- Ties together the two side cheeks of a swinging ball-roller frame, so that they swing as one.
- Datum: the frame's pivot axis; forward and up, middle of the frame sideways.
- Cheeks: 5.5 thick, inner faces 28 either side of the middle. Their outlines leave material round a point 14 forward and 26.5 down.
- Ball roller: 18 across, axis 15 forward and 46 down, between the cheeks.
- Motor: 22 across, axis 1.7 behind and 18.2 down, from one cheek past the middle.
- Load: a ball strikes the roller with 350 N, up to 15 off the middle. The roller's bearings are 60 apart, and the force acts 37.6 from the pivot.
- 40 a year, indoors.

An off-centre ball puts three quarters of its force on one cheek. If both cheeks are to share it, a quarter of 350 N × 37.6 mm, about 3.3 N m, must cross the frame. The bridge has to carry that without letting the cheeks slip.

Screws alone would rely on friction, so each end has two 3 mm dowels, 12 mm apart. Even if they took the whole 3.3 N m, each would see 275 N, or 39 MPa in shear. One M3 screw between them pulls the cheek against the end face.

The section is 6 × 18 mm, standing upright in the gap between motor and roller. It clears the motor by 1.7 mm and the roller by 1.5 mm.

It is a plain bar of 6061, milled to 56 mm so that its end faces set the distance between the cheeks. Both ends are alike, so it fits either way round.

The model, in FreeCAD:

```python
"""Bridge. Two dowels in each end keep the cheeks in line.

The origin is the middle of the bar, 14 forward of the pivot axis and 26.5 below it; x runs forward, y up and z sideways.
"""

import FreeCAD as App
import Part
from FreeCAD import Vector

PITCH = {2: 0.4, 2.5: 0.45, 3: 0.5, 4: 0.7, 6: 1}
DOWEL_L = 10
DOWEL_PRESS = 2.97
CHEEK_X = 28
BRIDGE_SECTION = (6, 18)
BRIDGE_DOWELS = 12
BRIDGE_THREAD = 7.5
DOWN = Vector(0, 0, -1)


def bore(d, depth, at):
    """A flat-bottomed hole, down from the given point."""
    return Part.makeCylinder(d / 2, depth, at, DOWN)


def tapped(d, depth, at):
    """A blind thread; its core hole runs three pitches deeper."""
    return bore(d, depth, at).fuse(bore(d - PITCH[d], depth + 3 * PITCH[d], at))


width, height = BRIDGE_SECTION
bridge = Part.makeBox(width, height, 2 * CHEEK_X, Vector(-width / 2, -height / 2, -CHEEK_X))

holes = [tapped(3, BRIDGE_THREAD, Vector(0, 0, CHEEK_X))]
for y in (-BRIDGE_DOWELS / 2, BRIDGE_DOWELS / 2):
    holes.append(bore(DOWEL_PRESS, DOWEL_L / 2 + 1, Vector(0, y, CHEEK_X)))

for hole in holes:
    bridge = bridge.cut(hole)
    bridge = bridge.cut(hole.mirror(Vector(0, 0, 0), Vector(0, 0, 1)))

result = bridge
Part.show(result)
```
